- Holds a robot's knee servo on top of its shin.
- Datum: the knee axis, at the servo's middle.
- Servo case: 48 mm over its side faces, 50 mm fore and aft, its lower end 64 mm below the axis. Each side face has four M3 threads, 21 mm fore and aft, 20 and 58 mm below the axis.
- A 28 mm disc turns on the axis beside each face. The thigh's plates turn with the discs, their inner faces 31 mm from the middle.
- Shin: a 32 mm round plug, its top 69.66 mm below the axis, with four M3 threads on a 20 mm circle at 45 degrees. Two 3 mm pins stand in it, 10 mm to either side.
- Loads: 20.6 N m about the knee axis and 110 N of weight.
- Indoors. Make 80 a year.

Two cheeks to grip the servo and a floor for the shin's plug make a U, folded from one sheet. I use 2.66 mm 5052. The floor's upper face lies 67 mm below the axis, 3 mm under the case. That is also the inside bend radius, so the case never touches the bends.

The cheeks stand 0.2 mm off the case on each side and take all eight of its threads. Their outer faces are 26.9 mm from the middle, which leaves 4.1 mm for screw heads inside the thigh's plates. A cut-out of 16 mm radius clears each turning disc by 2 mm, and a window lightens each cheek.

At stall the floor tips on the plug's edge, and the two far screws pull with about 20,600 / (2 x 23) = 450 N each. The pins get a round hole and a slot, made after folding.

The model, in build123d:

```python
"""Knee cradle."""

import math
from collections import namedtuple
from build123d import *

X = Vector(1, 0, 0)
Z = Vector(0, 0, 1)
ON_BASE = (Align.CENTER, Align.CENTER, Align.MIN)
SHEET = 2.28
LEG_SHEET = 2.66
THICK = 3.42
BEND_RADIUS = {SHEET: 2.4, LEG_SHEET: 3, THICK: 3.5}
CLEARANCE = {2.5: 2.9, 3: 3.4, 4: 4.5}
FORK_PLAY = 0.2  # between a servo and each cheek of a folded bracket; the screws draw the cheeks home
DOWEL = 3
EASY = 0.03
SLOT_PLAY = 0.6  # where a second pin or a shoulder already places a piece, the pin's hole is a slot, this much longer than wide
Servo = namedtuple("Servo", "half flange width body nose tail ears gap gap_floor shaft hub hub_holes disc proud circle pilot thread dowel face_holes side_holes tail_holes sockets")
LARGE = Servo(half=24, flange=8, width=50, body=38, nose=21, tail=64, ears=-12, gap=16, gap_floor=15, shaft=8, hub=(17, 12), hub_holes=(-5, 5), disc=28, proud=7, circle=22, pilot=10, thread=3, dowel=DOWEL,
              face_holes=[(x, y) for y in (-20, -58) for x in (-21, 21)], side_holes=[(y, z) for z in (-20, 20) for y in (-28, -46)], tail_holes=[], sockets=[(1, -34, 7), (-1, -34, 7)])
CRADLE_WINDOW = (0, -36, 26, 24, 6)
CRADLE_IN = 67
PLUG_CIRCLE = 20
Drilling = namedtuple("Drilling", "at along d depth thread thread_depth sink reamed slot", defaults=(0, 0, 0, None, None))


def clear(points, along, screw, depth, sink=0):
    return [Drilling(Vector(p), along, CLEARANCE[screw], depth, sink=sink) for p in points]


def reamed(points, along, d, depth, blind=False):
    return [Drilling(Vector(p), along, d, depth, reamed="blind" if blind else "through") for p in points]


def slotted(points, along, way, depth, blind=False):
    """Milled slots that slip over a dowel and leave it play along way."""
    return [hole._replace(slot=way) for hole in reamed(points, along, DOWEL + EASY, depth, blind)]


def pin_pair(points, along, depth, blind=False):
    """For two dowels: a round hole places the piece, and a slot that points at it only clocks it."""
    first, second = (Vector(p) for p in points)
    return reamed([first], along, DOWEL + EASY, depth, blind) + slotted([second], along, (second - first).normalized(), depth, blind)


def slot(width, play):
    with BuildSketch() as sketch:
        SlotCenterToCenter(play, width)
    return sketch.sketch


def drill(holes):
    """Cuts a table of holes into the part that is being built."""
    for hole in holes:
        if hole.slot:
            extrude(Plane(hole.at, hole.slot, hole.along) * slot(hole.d, SLOT_PLAY), amount=hole.depth, mode=Mode.SUBTRACT)
            continue
        with Locations(Plane(hole.at, z_dir=hole.along)):
            Cylinder(hole.d / 2, hole.depth, align=ON_BASE, mode=Mode.SUBTRACT)
            if hole.thread:
                Cylinder(hole.thread / 2, hole.thread_depth, align=ON_BASE, mode=Mode.SUBTRACT)
            if hole.sink:
                Cone(hole.sink / 2, hole.d / 2, (hole.sink - hole.d) / 2, align=ON_BASE, mode=Mode.SUBTRACT)


def circle_points(d, angles=range(0, 360, 60)):
    return [(d / 2 * math.cos(math.radians(a)), d / 2 * math.sin(math.radians(a))) for a in angles]


SQUARE = (45, 135, 225, 315)
PLUG_DOWELS = circle_points(PLUG_CIRCLE, (0, 180))


def outline(corners):
    """A polygon with rounded corners: x, y and, where it has one, the corner's radius."""
    if sum(a[0] * b[1] - b[0] * a[1] for a, b in zip(corners, [*corners[1:], corners[0]])) < 0:
        corners = corners[::-1]
    face = Face(Wire.make_polygon([c[:2] for c in corners]))
    for x, y, *radius in corners:
        if radius and radius[0]:
            face = face.fillet_2d(radius[0], [face.vertices().sort_by_distance((x, y, 0))[0]])
    return face


def windows(table, mode=Mode.SUBTRACT):
    """Rounded windows (x, y, width, height, radius) in the sketch that is being built."""
    for x, y, *size in table:
        with Locations((x, y)):
            RectangleRounded(*size, mode=mode)


def symmetric(half):
    """Completes the corners of an outline's +x half."""
    return [*half, *((-c[0], *c[1:]) for c in half[::-1] if c[0])]


def folded(path, thickness):
    """The section of a bent sheet: path runs along one face, from corner to corner, and the metal lies to its left."""
    points = [Vector(p) for p in path]
    ways = [(b - a).normalized() for a, b in zip(points, points[1:])]
    near, far = [], []
    for point, before, after in zip(points, [ways[0], *ways], [*ways, ways[-1]]):
        turn, radius = round(before.cross(after).Z), BEND_RADIUS[thickness]
        other = point + Z.cross(before + after if turn else before) * thickness
        near.append((point.X, point.Y, abs(turn) * (radius + thickness * (turn > 0))))
        far.append((other.X, other.Y, abs(turn) * (radius + thickness * (turn < 0))))
    return outline(near + far[::-1])


def keep(shape, plane):
    """Trims the part that is being built to an outline, as seen square to the plane."""
    extrude(plane * shape, amount=1200, both=True, mode=Mode.INTERSECT)


def cheek_holes(servo, points, thickness):
    """Holes (y, z) through both cheeks of a bracket that grips a servo's faces."""
    return [hole for s in (-1, 1) for hole in clear([(s * (servo.half + FORK_PLAY + thickness), y, z) for y, z in points], -s * X, servo.thread, thickness)]


def channel(half, floor, tips, thickness):
    """The section of a U that opens toward +y, with play on a servo of that half width."""
    inside = half + FORK_PLAY
    return folded([(inside, tips), (inside, floor), (-inside, floor), (-inside, tips)], thickness)


def plug_fits(centre, thickness):
    """For a tube plug's two dowels, up from the face that lies on the plug."""
    return pin_pair([Vector(centre) + Vector(p) - Z * thickness for p in PLUG_DOWELS], Z, thickness)


CRADLE_HOLES, CRADLE_FITS = cheek_holes(LARGE, LARGE.face_holes, LEG_SHEET), plug_fits((0, 0, -CRADLE_IN), LEG_SHEET)


def plug_screw_holes(x=0, y=0):
    with Locations(*[(x + u, y + v) for u, v in circle_points(PLUG_CIRCLE, SQUARE)]):
        Circle(CLEARANCE[3] / 2)


with BuildSketch() as cheek:
    add(outline(symmetric([(LARGE.width / 2, -80), (LARGE.width / 2, -13, 4)])))
    Circle(LARGE.disc / 2 + 2, mode=Mode.SUBTRACT)
    windows([CRADLE_WINDOW])
with BuildPart() as cradle:
    extrude(Plane.XZ * channel(LARGE.half, -CRADLE_IN, 0, LEG_SHEET), amount=40, both=True)
    keep(cheek.sketch, Plane.YZ)
    with BuildSketch(Plane.XY.offset(-CRADLE_IN)):
        plug_screw_holes()
    extrude(amount=-LEG_SHEET, mode=Mode.SUBTRACT)
    drill(CRADLE_HOLES + CRADLE_FITS)

result = cradle.part
```
